- Seals the lid of a robot's wrist joint against spilled drinks, to IP54.
- Lower face: the end of a round housing, 90 mm outside and 82.6 mm inside, cut off at 22° from square.
- Upper face: a moulded plastic lid, whose edge covers at least the outer 2.2 mm of that rim.
- The lid rests on posts inside the housing, which fix the gap between the two faces at 1.25 mm, measured square to them. Its three small screws also sit inside, and can't press harder on the seal.
- Technicians open the lid for repairs, so the part must be cheap to replace.
- Quantity: 4,500 a year.

The posts fix the gap, so the seal has to fill it with little force and forgive an uneven moulded edge. Closed-cell foam does that. At 2 mm thick it is squeezed to 1.25 mm, by a little over a third. Solid rubber would need far more force than three small screws give.

A round housing cut at 22° has an elliptical rim. The long axis grows by 1 / cos 22° = 1.079, so the gasket measures 97.1 × 90 mm outside and 89.1 × 82.6 mm inside. It covers the whole rim, 3.7 mm wide at the narrowest. A round ring would hang over the edge on one axis or leave the rim bare on the other.

The screws lie inside the opening, so the ring needs no holes. It is cut flat from sheet with a steel-rule die, a cheap tool for a part that is replaced at repairs.

The part in CadQuery (millimetres):

```python
"""Wrist gasket."""

import math
import cadquery as cq

GASKET_T = 2

# the outside
d = 90
rim_slope = 22
# casting
wall = 3.7

r = d / 2
chamber_d = d - 2 * wall
stretch = 1 / math.cos(math.radians(rim_slope))

result = (
    cq.Workplane("XY")
    .ellipse(r * stretch, r)
    .ellipse(chamber_d / 2 * stretch, chamber_d / 2)
    .extrude(GASKET_T)
)
```
